- Drives the hollow shaft that runs down a robot's forearm to tilt the wrist.
- Datum: the gear's rear face, forward positive.
- Shaft: Ø25 mm, with a low 8 × 5 mm key. A circlip stands behind the gear.
- Ahead, from 15 mm: a sealed ball bearing on the same shaft, inner ring Ø32 outside, outer ring Ø40 inside, with a rubber seal between them. The gear must touch only the inner ring.
- Another gear, Ø84 mm, also starts at 15 mm and turns at a different speed.
- Pinion: module 1.5, 30 teeth, 20°, 54 mm away, from −1 to 13 mm.
- Behind: the teeth of another pinion end at −2 mm, and reach to 21 mm from the shaft's axis.
- The shaft slides up to 1.5 mm either way, and takes this gear and the bearing with it; both pinions and the Ø84 mm gear stay.
- Peak 8 N m, 2,900 rpm, both ways, in grease.
- Teeth can't be ground here; allow 0.13 mm of radial error.
- 300 a year.

The pinion and the 54 mm distance give 2 × 54 / 1.5 − 30 = 42 teeth. I make them 12 mm wide, inside the pinion's face; with the shaft at either end of its travel, 11.5 mm still mesh. Slid back, the gear clears the pinion behind it by 0.5 mm. The force is only 8 / 0.0315 = 254 N, so width is no problem.

What needs care is the front. The teeth stop 3 mm short of the neighbouring gear, or 1.5 mm when the shaft has slid forward, and a hub of 34 mm carries on to the bearing. There a chamfer of 1.2 mm brings its face down to 31.6 mm, so that it bears on the inner ring's 32 mm and on nothing else. So the gear is its own spacer, held between bearing and circlip. The keyway runs right through, and leaves 1.8 mm of hub over its corners.

Without the chamfer, a face of 34 mm overlaps the bearing's seal by 1 mm all round, and can rub on it. A hub of 31.6 mm all along would clear the seal too, but would leave only 0.6 mm over the keyway's corners for its whole length; the chamfer leaves so little just at the face.

The gear is turned and hobbed from 16MnCr5, case hardened, and ground in the bore. Its flanks stay as hardened, so the teeth are cut 0.09 mm thin. With the pinion cut alike, the mesh closes only at 0.25 mm of radial error.

CAD program (CadQuery, mm):

```python
"""J5 gear."""

import math
import cadquery as cq

KEY_WIDTH, KEY_HEIGHT, KEY_DEPTH = 8, 5, 3.1  # DIN 6885 for a 25 shaft: width, height, depth in the shaft; the low form on hollow shafts
BACKLASH = 0.06  # of the module, off each gear's teeth, since the shop has no gear grinder


def polar(r, angle):
    return r * math.cos(math.radians(angle)), r * math.sin(math.radians(angle))


MODULE, COUNT, TEETH_END = 1.5, 42, 12
J4_GEAR_X = 163
J5_GEAR_X = 148
OUTER_D = 25
HUB_D = 34
LENGTH = J4_GEAR_X - J5_GEAR_X


def tooth_gap(module, count, backlash, width):
    """One involute gap about +x, for a pressure angle of 20 degrees."""
    pitch = module * count / 2
    base, root, tip = pitch * math.cos(math.radians(20)), pitch - 1.25 * module, pitch + 1.2 * module
    involute = lambda r: math.tan(math.acos(base / r)) - math.acos(base / r)
    half = lambda r: math.degrees((math.pi * module + 2 * backlash) / (4 * pitch) + involute(max(r, base)) - involute(pitch))
    lower, upper = [[polar(r, side * half(r)) for r in (root + (tip - root) * k / 6 for k in range(7))] for side in (-1, 1)]
    return (
        cq.Workplane("XY")
        .moveTo(*lower[0])
        .spline(lower[1:], includeCurrent=True)
        .lineTo(*upper[-1])
        .spline(upper[-2::-1], includeCurrent=True)
        .close()
        .extrude(width)
    )


tip_d = MODULE * (COUNT + 2)
keyway_top = OUTER_D / 2 + KEY_HEIGHT - KEY_DEPTH + 0.3

blank = (
    cq.Workplane("XY")
    .circle(tip_d / 2)
    .extrude(TEETH_END)
    .edges("%CIRCLE")
    .chamfer(0.5)
    .faces(">Z")
    .workplane()
    .circle(HUB_D / 2)
    .extrude(LENGTH - TEETH_END)
    .faces(">Z")
    .edges()
    .chamfer(1.2)  # the chamfer keeps the hub's face off the bearing's seal
    .faces(">Z")
    .workplane()
    .hole(OUTER_D)
    .edges("%CIRCLE")
    .edges(cq.selectors.RadiusNthSelector(0))
    .chamfer(0.3)
)

# Spur teeth, one of them on +x.
gap = tooth_gap(MODULE, COUNT, BACKLASH * MODULE, TEETH_END).val()
gaps = cq.Workplane("XY").polarArray(0, 180 / COUNT, 360, COUNT).eachpoint(lambda loc: gap.moved(loc))

keyway = cq.Workplane("XY").box(keyway_top, KEY_WIDTH, LENGTH, centered=(False, True, False))

result = blank.cut(gaps).cut(keyway)
```
